Room for the pulsing rubber valve of a pool cleaner, and the middle piece of its sealed suction duct.

Measured from its mouth, along the axis:
- Throat's socket: radius 37.35 mm at the rim, 37.15 at the floor, 16 mm deep, with keys 3.6 mm wide at ±y, standing 2.3 mm up from its floor. Sealed for life.
- Outer tube: round end of radius 19.3 mm, tapering to 19.1 at its tip, with a bore of radius 16.8; inserted from 154 down to 137.3 mm. Sealed for life.
- Inner tube: 26 mm outside, slid in blind from the mouth with the valve on its end; must end up centred in the outer tube, with water free to pass round it.
- Valve: up to 38 mm wide, reaching to 124.5 mm; needs free room to flex.
- Outside, at most 100 mm across; the body's shells will be cut to fit.
- Suction up to 13 kPa, pulsing 4 to 6 times a second; 100 N of pull.
- Sun and chlorine. 30,000 a year.

The pulse decides this piece. The case has two nearly flat sides, 50 mm wide. As a plain strip of the 2.3 mm wall, one would see 0.013 × 50² / 8 / (2.3² / 6) = 4.6 MPa at every beat, many thousands of times an hour. Six ring ribs at a pitch of 14.8 mm leave 12 mm of wall between them and 18 mm before the first, where the stress falls to 0.013 × 18² / 8 / (2.3² / 6) = 0.6 MPa. The ribs are 79 to 92 mm across and 2.7 mm thick at the middle, thinning to the sides for draft.

ASA stands the sun and can be cemented, so both ends are tapered cement joints. Two notches in the mouth take the throat's keys.

Four ribs inside form a funnel that starts 22 mm before the end wall. They catch the blind end of the inner tube and centre it with 0.2 mm of play; water passes between them. It is injection moulded in a split cavity, with one core from each end.

The model, in build123d:

```python
"""Valve housing."""

import math
from build123d import *

SEAT = 0.2
DRAFT = 0.7
SLOPE = math.tan(math.radians(DRAFT))
CEMENT_GAP, SOCKET_DEPTH = 0.05, 16
CLOCK_W, CLOCK_H = 4, 3  # notches for the two keys in the throat's socket, which square the housing to it
HOUSING_S, HOUSING_WALL = 28, 2.3
CUP_R, CUP_H, CASE_H = 35, 22, 135  # heights from the mouth to the shoulder and to the end wall
CASE = [(33.5, 29.5, 25, 27), (29.5, 27, 22.5, 25)]  # at shoulder and end wall: half size in x and in y, then the corner's x and y
CASE_CORNER = 4
RIB_S, RIB_PITCH, RIB_T = 72, 14.8, 2.7
RIB_DS = [85, 90, 92, 91, 87, 79]
NECK_R, NECK_H = 21.8, 19
GUIDES, GUIDE_T, FUNNEL_L, FUNNEL_R = 4, 1.6, 24, 32  # ribs that lead the inner tube in and centre it
INNER_D = 26
TUBE_BORE_R = 16.8
TUBE_FOOT_R = 19.3
NECK_FLOOR, NECK_TOP = CASE_H + HOUSING_WALL, CASE_H + NECK_H


def case(low, high, grow=0.0):
    """The housing's cushion-shaped case between two heights above its mouth, grown all round."""
    with BuildPart() as solid:
        for z in (low, high):
            share = (z - CUP_H) / (CASE_H - CUP_H)
            u, y, corner_u, corner_y = [a + (b - a) * share + grow for a, b in zip(*CASE)]
            with BuildSketch(Plane.XY.offset(z)) as section:
                with BuildLine():
                    for way in (1, -1):
                        ThreePointArc((way * corner_u, -corner_y), (way * u, 0), (way * corner_u, corner_y))
                        ThreePointArc((-corner_u, way * corner_y), (0, way * y), (corner_u, way * corner_y))
                make_face()
                fillet(section.vertices(), CASE_CORNER + grow)
        loft(ruled=True)
    return solid.part


def guide(*profile):
    """A rib along the tube from its side view (radius, height). It thins toward its lower end."""
    low, high = min(z for _, z in profile), max(z for _, z in profile)
    thin = GUIDE_T / 2 - SLOPE * (high - low)
    with BuildPart() as rib:
        with BuildSketch(Plane.XZ):
            Polygon(*profile, align=None)
        extrude(amount=GUIDE_T, both=True)
        with BuildSketch(Plane.YZ):
            Polygon((-thin, low), (thin, low), (GUIDE_T / 2, high), (-GUIDE_T / 2, high), align=None)
        extrude(amount=FUNNEL_R, mode=Mode.INTERSECT)
    return rib.part


cup_r, socket_r, guide_r = CUP_R + HOUSING_WALL, TUBE_FOOT_R + CEMENT_GAP, INNER_D / 2 + SEAT
tip_r = cup_r - SLOPE * SOCKET_DEPTH
funnel = guide((FUNNEL_R, CASE_H - FUNNEL_L), (FUNNEL_R, CASE_H + 1), (TUBE_BORE_R + 1, CASE_H + 1), (TUBE_BORE_R + 1, NECK_FLOOR), (guide_r, NECK_FLOOR),
               (guide_r + 0.1, CASE_H - 1))
with BuildPart() as housing:
    with BuildSketch(Plane.XZ):
        Polygon((0, 0), (tip_r - 0.5, 0), (tip_r, 0.5), (cup_r, SOCKET_DEPTH - 0.3), (cup_r, CUP_H + HOUSING_WALL - 0.4),
                (NECK_R + 0.3, CUP_H + HOUSING_WALL + 0.4), (NECK_R + 0.3, NECK_FLOOR), (NECK_R, NECK_TOP), (0, NECK_TOP), align=None)
    revolve(axis=Axis.Z)
    add(case(CUP_H, NECK_FLOOR))
    for k, d in enumerate(RIB_DS):  # they stiffen the case against the suction, and thin toward its sides for draft
        with BuildPart(mode=Mode.ADD):
            z = RIB_S - HOUSING_S + k * RIB_PITCH
            with BuildSketch(Plane.YZ):
                edge = RIB_T / 2 - SLOPE * d
                Polygon((-d, z - edge), (0, z - RIB_T / 2), (d, z - edge), (d, z + edge), (0, z + RIB_T / 2), (-d, z + edge), align=None)
            extrude(amount=d, both=True)
            with Locations((0, 0, z)):
                Cylinder(d / 2, 2 * RIB_T, mode=Mode.INTERSECT)
    add(case(CUP_H - 1, CASE_H, -HOUSING_WALL), mode=Mode.SUBTRACT)
    with BuildSketch(Plane.XZ):  # cup, passage, and socket for the outer tube
        Polygon((0, 0), (CUP_R + 0.25, 0), (CUP_R, CUP_H), (TUBE_BORE_R, CUP_H), (TUBE_BORE_R, NECK_FLOOR), (socket_r - SLOPE * (NECK_TOP - NECK_FLOOR), NECK_FLOOR),
                (socket_r, NECK_TOP - 0.6), (socket_r + 0.5, NECK_TOP), (0, NECK_TOP), align=None)
    revolve(axis=Axis.Z, mode=Mode.SUBTRACT)
    with PolarLocations(0, GUIDES, 45):
        add(funnel)
    Box(CLOCK_W, 3 * CUP_R, 2 * CLOCK_H, mode=Mode.SUBTRACT)

result = housing.part
```
